Closes the front of a thruster's dry motor tube, holds the front bearing and lets the motor's leads out.

- Datum: the bulkhead's rear end, x = 0, forward positive.
- Tube: 42 mm bore that opens to 43 mm at x = 6.5 and ends at x = 14. Three M3 countersunk screws come through it at x = 9.5, 120° apart, one of them straight above the axis.
- Bearing: 22 mm outside, 7 mm wide, from x = 0. It must float, pushed aft by a wave washer that works at 1.2 mm, where it gives 30 N.
- Nose: 49 mm socket round the front, bearing on the front face, with four M4 screws on a 36 mm circle, at 45° to the vertical.
- Leads: three, 3.6 mm across, on a radius of 15.5 mm, 19° apart, the middle one straight below the axis.
- Water stands in front, up to 1 bar. Each finished motor pod must be leak tested.
- Thrust 113 N either way; torque 2.4 N m at peak.
- 300 a year.

One chucking turns the spigot, its O-ring groove and the bearing's seat, so they run true to each other. The material is 6061-T6, anodised, like any wet face in salt water should be.

The bearing's seat is 8.2 mm deep: 7 mm of bearing and 1.2 mm for the wave washer. Behind it a 17 mm recess keeps the inner ring free. The groove is 1.2 mm deep for 1.5 mm cord, a 20 percent squeeze. An 8 mm flange butts on the tube and gives the M4 threads most of their depth. At peak the three M3 screws share 2.4/0.0215 = 112 N, and astern the 113 N of thrust and the wave washer's 30 N as well; they are ample.

The leads pass through 4.2 mm holes into a milled well, 17 × 7 mm and 6 mm deep, which is filled with epoxy; that seals each lead. On the axis an M4 hole, with a sunk seat for a small O-ring, serves the leak test and is then plugged.

CAD program (OpenSCAD, mm):

```openscad
// Front bulkhead.

$fn = 96;

eps = 0.01;

EDGE = 0.4;  // broken edges and lead-ins of small bores
GROOVE_W = 2;
GROOVE_H = 1.2;
SPIGOT_PLAY = 0.04;  // comes off the diameter of each spigot that has an O-ring
PITCH = [[3, 0.5], [4, 0.7], [5, 0.8], [6, 1]];
FRONT_BEARING_WIDTH = 7;
BEARING_D = 22;
WAVE_HIGH = 1.2;
SOCKET_D = 49;
SOCKET_PLAY = 0.1;
FRONT_BORE = 42;
MOUTH_D = 43;  // lets the bulkhead's O-ring pass the screw holes unsqueezed
MOUTH_L = 7.5;
RADIAL_M = 3;
RADIAL_SCREWS = 3;
RADIAL_FROM_END = 4.5;
BULKHEAD_SPIGOT = 14;
BULKHEAD_FLANGE = 8;
BULKHEAD_GROOVE_AT = 2;
BULKHEAD_L = BULKHEAD_SPIGOT + BULKHEAD_FLANGE;
BULKHEAD_SEAT = FRONT_BEARING_WIDTH + WAVE_HIGH;
BULKHEAD_RECESS_D = 17;  // clear of the inner ring
BULKHEAD_RECESS = 3;
RADIAL_TAP = 6.5;
NOSE_TAP = 9.2;
LEAD_HOLE = 4.2;
LEAD_R = 15.5;
LEAD_APART = 19;
WELL_L = 17;
WELL_W = 7;
WELL_DEPTH = 6;
WELL_AT = 15;
PORT_M = 4;  // leak test port, on the axis
PORT_TAP = 7.2;
PORT_SEAT_D = 6.3;
PORT_SEAT = 0.8;
NOSE_M = 4;
NOSE_SCREWS = 4;
NOSE_PCD = 36;

function pitch(m) = lookup(m, PITCH);

// The corners of an O-ring groove that begins at x in a spigot of diameter d, toward +x.
function grooved(x, d) =
    let (top = (d - SPIGOT_PLAY) / 2, root = d / 2 - GROOVE_H)
    [[x, top], [x, root], [x + GROOVE_W, root], [x + GROOVE_W, top]];

// A hole from z = 0 down, open at the top.
module drill(d, depth) {
    translate([0, 0, -depth]) cylinder(d = d, h = depth + eps);
}

// A blind tapped hole from z = 0 down: the thread, then the tap drill's run-out.
module drill_tapped(m, depth) {
    drill(m, depth);
    drill(m - pitch(m), depth + 1.6 * pitch(m));
}

// Places children at an angle about the x axis, looking forward.
module facing(x, radius = 0, angle = 0) {
    rotate([angle, 0, 0]) translate([x, radius, 0]) rotate([0, 90, 0]) children();
}

// Places children looking outward from the x axis.
module radial(x, radius, angle) {
    translate([x, 0, 0]) rotate([angle - 90, 0, 0]) translate([0, 0, radius]) children();
}

// From the rear: spigot with its O-ring groove, the land under the radial screws, then the flange.
function bulkhead_outside() =
    let (
        spigot = (FRONT_BORE - SPIGOT_PLAY) / 2,
        land = (MOUTH_D - SOCKET_PLAY) / 2,
        flange = (SOCKET_D - SOCKET_PLAY) / 2,
        step = BULKHEAD_SPIGOT - MOUTH_L
    )
    concat(
        [[0, spigot - EDGE], [EDGE, spigot]],
        grooved(BULKHEAD_GROOVE_AT, FRONT_BORE),
        [
            [step, spigot], [step + land - spigot, land], [BULKHEAD_SPIGOT, land],
            [BULKHEAD_SPIGOT, flange], [BULKHEAD_L - EDGE, flange], [BULKHEAD_L, flange - EDGE]
        ]
    );

// From the front: a recess behind the floating bearing's inner ring, and the bearing's seat.
function bulkhead_bore() =
    let (seat = BEARING_D / 2, recess = BULKHEAD_RECESS_D / 2)
    [
        [BULKHEAD_SEAT + BULKHEAD_RECESS, recess], [BULKHEAD_SEAT, recess],
        [BULKHEAD_SEAT, seat], [EDGE, seat], [0, seat + EDGE]
    ];

module bulkhead_body() {
    profile = concat(
        bulkhead_outside(),
        [[BULKHEAD_L, 0], [BULKHEAD_SEAT + BULKHEAD_RECESS, 0]],
        bulkhead_bore()
    );
    rotate([0, 90, 0])
        rotate_extrude($fn = 192)
            polygon([for (p = profile) [p[1], p[0]]]);
}

module lead_well() {
    translate([BULKHEAD_L, 0, -WELL_AT])
        rotate([0, 90, 0])
            hull()
                for (side = [-1, 1])
                    translate([0, side * (WELL_L - WELL_W) / 2, 0])
                        drill(WELL_W, WELL_DEPTH);
}

difference() {
    bulkhead_body();
    lead_well();
    for (side = [1, 0, -1])
        facing(-eps, LEAD_R, 270 + side * LEAD_APART)
            cylinder(d = LEAD_HOLE, h = BULKHEAD_L + 3 * eps);
    for (k = [0 : NOSE_SCREWS - 1])
        facing(BULKHEAD_L, NOSE_PCD / 2, 45 + 360 * k / NOSE_SCREWS)
            drill_tapped(NOSE_M, NOSE_TAP);
    for (k = [0 : RADIAL_SCREWS - 1])
        radial(BULKHEAD_SPIGOT - RADIAL_FROM_END, MOUTH_D / 2, 90 + 360 * k / RADIAL_SCREWS)
            drill_tapped(RADIAL_M, RADIAL_TAP);
    facing(BULKHEAD_L) {
        drill(PORT_SEAT_D, PORT_SEAT);
        drill(PORT_M, PORT_TAP);
        drill(PORT_M - pitch(PORT_M), BULKHEAD_L);
    }
}
```
